Base of a piezo vibratory bowl feeder: its frame, and a counter-mass that must swing less than the 0.2 kg·m² above it. 300 a year, 28 kg at most, indoors. Heights are from its underside, angles counter-clockwise from above.

- Legs: four, 65 mm wide, at 98 mm radius and 8°, 98°, 188°, 278°, leaning 15° counter-clockwise. Their undersides start 46 mm up, 31 mm clockwise of those radial lines. Two M8 each, 34 mm apart, 10 mm up the leg. Each leg swings ±816 N.
- Feet: M8 studs, 25 mm long, on a 270 mm circle, every 90° from 45°. Their 24 mm discs end 4 mm up.
- Cover: 290 mm bore, stands 45 mm up. No 12 mm finger may pass.
- Cable: M12 × 1.5 gland on the axis; M4 for a wire stay (29 mm out at 213°, 11 mm apart), earth lug and underside clip.

The counter-mass decides the material. In grey iron, 320 mm across, the base weighs about 24 kg and has ½ × 24 × 0.16² = 0.31 kg·m². The same shape in aluminium would have 0.12, less than the 0.2 above it. It is sand cast, then turned and milled where other parts seat.

The four leaning seats are milled right out through the rim. A narrow ledge at the foot of each sets the leg's height while its bolts are tightened.

Each foot's disc sits in a 28 mm recess, 4 mm deep. Its nut sits in a pocket open upward and outward, with 13 mm of iron between. A 9 mm high spigot centres the cover. The gland screws into a web, 11 mm thick there, between a hollow below and a well above.

One point stays open: each foot pocket leaves a gap about 63 mm wide and 27 mm high under the cover's edge, which still needs a guard.

The part in CadQuery (millimetres):

```python
"""Base. Reaction mass of grey iron, standing on z = 0.

Names that end in _Z, and FOOT_H, count from the floor, 15 mm below the underside.
"""

import math
import cadquery as cq

TAP_DRILL = {3: 2.5, 4: 3.3, 8: 6.8, 12: 10.2}
CLEAR = {3: 3.4, 4: 4.5, 8: 9, 12: 13}
POCKET_DRAFT, CAST_FILLET, CAST_STOCK = 5, 3, 3
FOOT_ANGLES = (45, 135, 225, 315)
FOOT_R, FOOT_H = 135, 19
BASE_R, BASE_Z, BASE_H, BASE_EDGE, BASE_BEVEL = 160, 15, 45, 2, 1.5
BASE_TOP_Z = BASE_Z + BASE_H
FOOT_SEAT_D, SPOT_D, SPOT_DEPTH = 28, 20, 0.5
POCKET_FLOOR, POCKET_FROM, POCKET_CORNER = 17.5, 78, 16
NUT_SEAT_Z = BASE_Z + POCKET_FLOOR - SPOT_DEPTH
SPIGOT_R, SPIGOT_W, SPIGOT_H = 145, 10, 9  # centres the cover
RELIEF_W, RELIEF_DEPTH = 2, 0.5  # at the spigot's root
WELL_R, HOLLOW_R, WEB_UNDER, WEB_TOP = 45, 62, 17, 28.5  # the web that carries the cable gland
SEAT_FROM = 56
SEAT_BACK = 11
SEAT_CORNER = 5
EARTH_R = 152
EARTH_ANGLE = 177
LEG_ANGLES = (8, 98, 188, 278)  # each leg crosses its radial plane at its thin upper spring, so that the twist doesn't shear it edgewise
LEG_R = 98
LEG_LEAN = 15
LEG_FOOT_Y, LEG_FOOT_Z = -31, 61  # lower edge of the leg's seated face
LAP, BOLT_SPAN = 20, 34
SPRING_TAP = 22
SPRING_DRILL = 26
JOINT_LOW = LAP / 2
CLIP_REACH = 11
CLIP_R, CLIP_ANGLE = 76, 58  # under the base
GLAND_D = 12
GLAND_Z = BASE_Z + WEB_TOP - SPOT_DEPTH
STAY_ANGLE = 213
STAY_SCREW_R = 29
STAY_SCREW_SPAN = 11
SMALL_TAP = 11
SMALL_DRILL = 14


def sin(angle):
    return math.sin(math.radians(angle))


def cos(angle):
    return math.cos(math.radians(angle))


def tan(angle):
    return math.tan(math.radians(angle))


def polar(radius, angle):
    return (radius * cos(angle), radius * sin(angle))


LEG = cq.Plane(
    origin=(LEG_R, LEG_FOOT_Y, LEG_FOOT_Z - BASE_Z),
    xDir=(1, 0, 0),
    normal=(0, -cos(LEG_LEAN), sin(LEG_LEAN)),
)
SEAT_TOP_Z = LEG_FOOT_Z + LAP * cos(LEG_LEAN)  # the seats reach 20 mm up the legs
BOLT_XS = (-BOLT_SPAN / 2, BOLT_SPAN / 2)
FEET = [polar(FOOT_R, angle) for angle in FOOT_ANGLES]
CLIP = cq.Workplane("XY").transformed(rotate=(0, 0, CLIP_ANGLE))
STAY = cq.Workplane("XY").transformed(rotate=(0, 0, STAY_ANGLE))
STAY_HOLES = [(STAY_SCREW_R, side * STAY_SCREW_SPAN / 2) for side in (-1, 1)]
EARTH = polar(EARTH_R, EARTH_ANGLE)


def leg_y(z, offset):
    """Where the plane that lies offset over the first leg's seat passes the height z, taken from the floor."""
    return LEG_FOOT_Y + (z - LEG_FOOT_Z) * tan(LEG_LEAN) - offset / cos(LEG_LEAN)


def off_axis(point):
    return math.hypot(point.x, point.y)


def spring_block(low, high, height):
    """A radial rib on the deck, from y = low to high; its flanks lean like the legs."""
    return (
        cq.Workplane("XY", origin=(SEAT_FROM, low, BASE_H))
        .rect(BASE_R, high - low, centered=False)
        .extrude(height, taper=LEG_LEAN)
        .faces("<X")
        .edges("not #Z")
        .fillet(SEAT_CORNER)
    )


def foot_pocket():
    """The room for a foot's nut, open upward and outward."""
    centre, height = POCKET_FROM + POCKET_CORNER, 2 * BASE_H
    wall = (
        cq.Sketch()
        .polygon([
            (0, POCKET_FLOOR),
            (POCKET_CORNER, POCKET_FLOOR),
            (POCKET_CORNER + height * tan(POCKET_DRAFT), POCKET_FLOOR + height),
            (0, POCKET_FLOOR + height),
            (0, POCKET_FLOOR),
        ])
        .vertices(cq.selectors.NearestToPointSelector((POCKET_CORNER, POCKET_FLOOR, 0)))
        .fillet(CAST_FILLET)
    )
    # two straight walls, joined by a quarter turn
    origin = (centre, centre, 0)
    first = cq.Workplane(cq.Plane(origin, (-1, 0, 0), (0, 1, 0))).placeSketch(wall)
    second = cq.Workplane(cq.Plane(origin, (0, -1, 0), (-1, 0, 0))).placeSketch(wall)
    return (
        cq.Workplane("XY", origin=(centre, centre, POCKET_FLOOR))
        .box(BASE_R, BASE_R, height, centered=False)
        .union(first.extrude(BASE_R))
        .union(second.extrude(-BASE_R))
        .union(first.revolve(90, (0, 0, 0), (0, 1, 0)))
    )


def base_casting():
    """The cast faces, with stock on underside and seats; the outside runs on far past its size, for the turned profile to cut."""
    steep = tan(POCKET_DRAFT)
    rim_in, rim_top = SPIGOT_R - SPIGOT_W, BASE_H + SPIGOT_H
    seat_h = SEAT_TOP_Z + CAST_STOCK - BASE_TOP_Z
    seat, pocket = spring_block(leg_y(BASE_TOP_Z, CAST_STOCK), SEAT_BACK, seat_h), foot_pocket()
    # deck, rim and the web between hollow and well
    section = (
        cq.Sketch()
        .polygon([
            (0, WEB_UNDER),
            (HOLLOW_R - WEB_UNDER * steep, WEB_UNDER),
            (HOLLOW_R + CAST_STOCK * steep, -CAST_STOCK),
            (2 * BASE_R, -CAST_STOCK),
            (2 * BASE_R, rim_top),
            (rim_in + SPIGOT_H * steep, rim_top),
            (rim_in, BASE_H),
            (WELL_R, BASE_H),
            (WELL_R - (BASE_H - WEB_TOP) * steep, WEB_TOP),
            (0, WEB_TOP),
            (0, WEB_UNDER),
        ])
        .vertices(cq.selectors.BoxSelector((1, 0, -1), (HOLLOW_R, BASE_H + 1, 1)))
        .fillet(CAST_FILLET)
    )
    casting = cq.Workplane("XZ").placeSketch(section).revolve(360, (0, 0, 0), (0, 1, 0))
    # sloping seats for the legs
    for angle in LEG_ANGLES:
        casting = casting.union(seat.rotate((0, 0, 0), (0, 0, 1), angle))
    # corners between seats and rim, then the edge of the deck
    casting = (
        casting.edges()
        .filter(lambda e: BASE_H + 1 < e.Center().z < rim_top - 1 and rim_in < off_axis(e.Center()) < SPIGOT_R)
        .fillet(SEAT_CORNER)
    )
    casting = (
        casting.edges()
        .filter(lambda e: abs(e.Center().z - BASE_H) < 0.01 and off_axis(e.Center()) > WELL_R + CAST_FILLET)
        .fillet(CAST_FILLET)
    )
    for angle in (0, 90, 180, 270):
        casting = casting.cut(pocket.rotate((0, 0, 0), (0, 0, 1), angle))
    return casting


# turned: underside, outside, and the ledge and spigot for the cover
top = SEAT_TOP_Z - BASE_Z
base = (
    cq.Workplane("XZ")
    .moveTo(0, 0)
    .lineTo(BASE_R - BASE_BEVEL, 0)
    .lineTo(BASE_R, BASE_BEVEL)
    .lineTo(BASE_R, BASE_H - BASE_EDGE)
    .threePointArc(
        (BASE_R - BASE_EDGE + BASE_EDGE * cos(45), BASE_H - BASE_EDGE + BASE_EDGE * sin(45)),
        (BASE_R - BASE_EDGE, BASE_H),
    )
    .lineTo(SPIGOT_R - RELIEF_DEPTH, BASE_H)
    .lineTo(SPIGOT_R - RELIEF_DEPTH, BASE_H + RELIEF_W)
    .lineTo(SPIGOT_R, BASE_H + RELIEF_W)
    .lineTo(SPIGOT_R, top - BASE_BEVEL)
    .lineTo(SPIGOT_R - BASE_BEVEL, top)
    .lineTo(0, top)
    .close()
    .revolve(360, (0, 0, 0), (0, 1, 0))
    .intersect(base_casting())
)

# the seats are milled right across and out through the rim; each has a ledge that its leg stands on, and two M8
bolts = [(x, JOINT_LOW) for x in BOLT_XS]
milling = (
    cq.Workplane(LEG)
    .box(2 * (LEG_R - WELL_R), 2 * LAP, 3 * LAP, centered=(True, False, False))
    .pushPoints(bolts)
    .circle(8 / 2)
    .extrude(-SPRING_TAP)
    .pushPoints(bolts)
    .circle(TAP_DRILL[8] / 2)
    .extrude(-SPRING_DRILL)
)
for angle in LEG_ANGLES:
    base = base.cut(milling.rotate((0, 0, 0), (0, 0, 1), angle))

# holes for the feet and the cable gland, with their spot faces
base = (
    base.copyWorkplane(cq.Workplane("XY"))
    .pushPoints(FEET)
    .circle(CLEAR[8] / 2)
    .cutBlind(POCKET_FLOOR)
    .pushPoints(FEET)
    .circle(FOOT_SEAT_D / 2)
    .cutBlind(FOOT_H - BASE_Z)
    .pushPoints([(0, 0)])
    .circle(GLAND_D / 2)
    .cutBlind(WEB_TOP)
    .copyWorkplane(cq.Workplane("XY", origin=(0, 0, GLAND_Z - BASE_Z)))
    .pushPoints([(0, 0)])
    .circle(SPOT_D / 2)
    .cutBlind(CAST_STOCK)
    .copyWorkplane(cq.Workplane("XY", origin=(0, 0, NUT_SEAT_Z - BASE_Z)))
    .pushPoints(FEET)
    .circle(SPOT_D / 2)
    .cutBlind(CAST_STOCK)
)

# M4 for the earth lead and the cable clip
base = (
    base.copyWorkplane(cq.Workplane("XY", origin=(0, 0, BASE_H)))
    .pushPoints([EARTH])
    .circle(4 / 2)
    .cutBlind(-SMALL_TAP)
    .pushPoints([EARTH])
    .circle(TAP_DRILL[4] / 2)
    .cutBlind(-SMALL_DRILL)
    .copyWorkplane(CLIP)
    .pushPoints([(CLIP_R, CLIP_REACH)])
    .circle(4 / 2)
    .cutBlind(SMALL_TAP)
    .pushPoints([(CLIP_R, CLIP_REACH)])
    .circle(TAP_DRILL[4] / 2)
    .cutBlind(SMALL_DRILL)
)

# M4 through the web for the wire stay
base = base.copyWorkplane(STAY).pushPoints(STAY_HOLES).circle(4 / 2).cutBlind(WEB_TOP)

result = base
```
